This pulley sits on the stepper of a wafer prealigner and drives a 60-tooth pulley on the spindle, 51.7 mm away, four times slower than itself. The belt is HTD 3M, 75 teeth, 6 mm wide. The large pulley has no flanges, so the belt must be guided here.

From the motor's mounting face:
- shaft 5 mm in diameter, 24 mm long, with a flat 2 mm from its axis from 8 mm up;
- the motor's plate fills the first 6 mm;
- the belt runs from 18 to 24 mm;
- a cover closes the space at 32.6 mm.

A separate guide ring, 8 mm in bore and 6 mm long, will be pressed on beyond the belt.

The motor gives up to 0.3 N m and reverses. We make 300 a year in our own machine shop.

A quarter of 60 teeth is 15. At 3 mm pitch that makes a toothed rim 13.6 mm across. The motor's 0.3 N m pulls the belt with 0.3/0.00716 = 42 N, shared by about five teeth in mesh.

The pulley is turned from 6061 bar and its grooves are milled with the hub in a collet. The cutter has to enter from one end, so only one belt guide can be part of the piece: the hub, 18 mm across, which stands 1 mm above the belt's back. At the other end the pulley drops to a neck of 8.04 mm, below the bottoms of the grooves. The cutter passes over it, and the guide ring is pressed on afterwards with 0.04 mm of interference.

The rim is 7 mm wide for a 6 mm belt. The hub is 8.5 mm long, which brings the teeth level with the belt, and an M3 set screw in it bears on the shaft's flat, so the pulley holds when the motor reverses.

The part in build123d (millimetres):

```python
"""Motor pulley. The hub's free end lies at z = 0, which is 9 mm from the motor's mounting face."""

import math
from build123d import *

BELT_PITCH = 3
BELT_CORD = 0.38
WHEEL_TEETH, PINION_TEETH = 60, 15
WHEEL_R, PINION_R = (teeth * BELT_PITCH / math.tau - BELT_CORD for teeth in (WHEEL_TEETH, PINION_TEETH))
PINION_GROOVE = (0.99, 15)
GROOVE_DEPTH = 1.2
TIP_R = 0.25
MOTOR_SHAFT_D = 5
HUB_H = 8.5
RIM_H = 7
PINION_HUB_D = 18
PINION_NECK_D = 8
PINION_NECK_L = 6
X = Vector(1, 0, 0)
UPRIGHT = (Align.CENTER, Align.CENTER, Align.MIN)


def aim(at, way, across=None):
    """A place at a point, with its z along way and its x along across."""
    return Plane(origin=at, x_dir=across, z_dir=way).location


def polar(radius, angle):
    return radius * math.cos(math.radians(angle)), radius * math.sin(math.radians(angle))


def turned(profile, mode=Mode.ADD):
    """A profile of (radius, z) points, revolved about z."""
    with BuildPart(mode=Mode.PRIVATE) as body:
        with BuildSketch(Plane.XZ):
            Polygon(*profile, align=None)
        revolve(axis=Axis.Z)
    add(body.part, mode=mode)


def boss(at, way, d, length, mode=Mode.ADD):
    with Locations(aim(at, way)):
        Cylinder(d / 2, length, align=UPRIGHT, mode=mode)


def drill(at, way, d, depth):
    boss(at, way, d, depth, Mode.SUBTRACT)


def cut_belt_grooves(radius, teeth, root, flank):
    """HTD grooves: a round root, flanks that open outward, and rounded tips."""
    foot = Vector(root - GROOVE_DEPTH, 0) + Vector(polar(root, 90 + flank))
    mouth = foot + Vector(polar(root, flank))
    with BuildSketch(mode=Mode.PRIVATE) as gap:
        with BuildLine():
            ThreePointArc(foot, (-GROOVE_DEPTH, 0), (foot.X, -foot.Y))
            Polyline((foot.X, -foot.Y), (mouth.X, -mouth.Y), mouth, foot)
        make_face()
    with BuildSketch(mode=Mode.PRIVATE) as rim:
        with Locations(Location((0, 0, 0), 180)):
            Circle(radius)
            with PolarLocations(radius, teeth):
                add(gap.sketch, mode=Mode.SUBTRACT)
        fillet([corner for corner in rim.vertices() if Vector(corner).length > radius - 0.01], TIP_R)
    with BuildSketch(Plane.XY.offset(HUB_H), mode=Mode.PRIVATE) as grooves:
        Circle(radius + 1)
        add(rim.sketch, mode=Mode.SUBTRACT)
    extrude(grooves.sketch, RIM_H, mode=Mode.SUBTRACT)


bore, hub, neck, top = MOTOR_SHAFT_D / 2, PINION_HUB_D / 2, PINION_NECK_D / 2 + 0.02, HUB_H + RIM_H
with BuildPart() as pulley:
    turned([(bore, 0.3), (bore + 0.3, 0), (hub, 0), (hub, HUB_H), (PINION_R, HUB_H), (PINION_R, top), (neck, top),
            (neck, top + PINION_NECK_L - 0.6), (neck - 0.2, top + PINION_NECK_L), (bore, top + PINION_NECK_L)])
    cut_belt_grooves(PINION_R, PINION_TEETH, *PINION_GROOVE)
    drill((0, 0, HUB_H / 2), X, 3, hub)

result = pulley.part
```
